A satellite antenna with a built-in compass stands on a drone's thin mast, and this part joins the two. The mast is a 6 mm round rod with a plain end. The antenna is a 62 mm disc of 40 g with a flat underside; its lead comes out downward through a 5.5 mm gland, 25 mm from the centre. Nothing magnetic may come near it. The joint must stay level and tight in rotor vibration, rain and spray. 300 a year.

Neither neighbour offers a thread, so both joints are bonded, and the part's job is to give the adhesive area. It is turned from 6061-T6, which does not disturb the compass, and anodised.

The disc is 30 mm across and 2 mm thick. That gives 707 mm² under the antenna and ends 7 mm short of the lead's gland. Below it a 10 mm boss takes the mast in a blind 6.1 mm bore, 11 mm deep. The 0.05 mm of play all round leaves room for adhesive. The depth, nearly twice the mast's diameter, keeps the antenna square to it. The bore stops 3 mm below the top, so the bonding face is unbroken and water cannot run down into the joint.

CAD program (build123d, mm):

```python
"""Antenna seat."""

from build123d import *

MAST_D = 6
SEAT_D = 30
SEAT_T = 2
SEAT_BOSS = (10, 12)


def turned(*outline):
    """A body of revolution about z from (radius, z) corners."""
    with BuildPart() as body:
        with BuildSketch(Plane.XZ):
            Polygon(*outline, align=None)
        revolve(axis=Axis.Z)
    return body.part


(boss, deep), bore = SEAT_BOSS, MAST_D / 2 + 0.05

result = turned((0, 0), (bore, 0), (bore, 1 - deep), (boss / 2 - 0.5, 1 - deep), (boss / 2, 1.5 - deep), (boss / 2, 1), (SEAT_D / 2, 1), (SEAT_D / 2, 1 + SEAT_T), (0, 1 + SEAT_T))
```
